Design the piece that passes a shaft nut's clamping force from a ball bearing to a motor's rotor hub.

- Shaft: 40.01 across, 2,000 rpm.
- Front neighbour: the aluminium rotor hub. Its flat rear face has a 42 bore with a 0.5 chamfer, so contact starts at 43.
- Rear neighbour: the bearing's inner ring, 4.5 behind the hub. Its face reaches from 40.6 to 44.2; the seal and outer ring beyond must not be touched.
- A fixed bearing seat with a 49 bore begins 2.5 behind the hub and surrounds the rest.
- The nut is M39 × 1, tightened to 40 N·m, which gives about 6 kN.

The two ends want different diameters. At the bearing I may touch only the inner ring, so the sleeve is 44 across there. The same 44 at the hub would bear only between 43 and 44, on 68 mm², and press with 88 MPa on a rim half a millimetre wide.

So the front 2 mm is a collar of 48. After its edge is broken it bears from 43 to 47.4, about 310 mm², and the pressure falls to 19 MPa. The collar ends half a millimetre before the fixed seat begins, and the 44 mm sleeve runs inside the seat's bore with 2.5 mm of room a side.

The narrow end carries 6,000 / 220 = 27 MPa, which is easy for 7075-T6. The piece is turned from tube with a 40.1 bore and faced on both ends, because those faces settle how squarely the hub is clamped.

The part in FreeCAD (millimetres):

```python
"""Rotor spacer."""

import FreeCAD as App
import Part
from FreeCAD import Vector

BREAK = 0.3
REAR_BEARING = (40, 52, 7)
SPACER_AT = 81
REAR_BEARING_AT = 85.5
RING_SHOULDER = 44  # touches the rear bearings' inner rings only

length = REAR_BEARING_AT - SPACER_AT
bore = REAR_BEARING[0] + 0.1

flange = Part.makeCylinder((RING_SHOULDER + 4) / 2, 2)
shoulder = Part.makeCylinder(RING_SHOULDER / 2, length - 2, Vector(0, 0, 2))
piece = flange.fuse(shoulder).cut(Part.makeCylinder(bore / 2, length)).removeSplitter()

# both rims of the flange and both ends of the bore
rims = [e for e in piece.Edges
        if isinstance(e.Curve, Part.Circle) and abs(e.Curve.Radius - RING_SHOULDER / 2) > 0.01]
piece = piece.makeChamfer(BREAK, rims)

result = piece
Part.show(result)
```
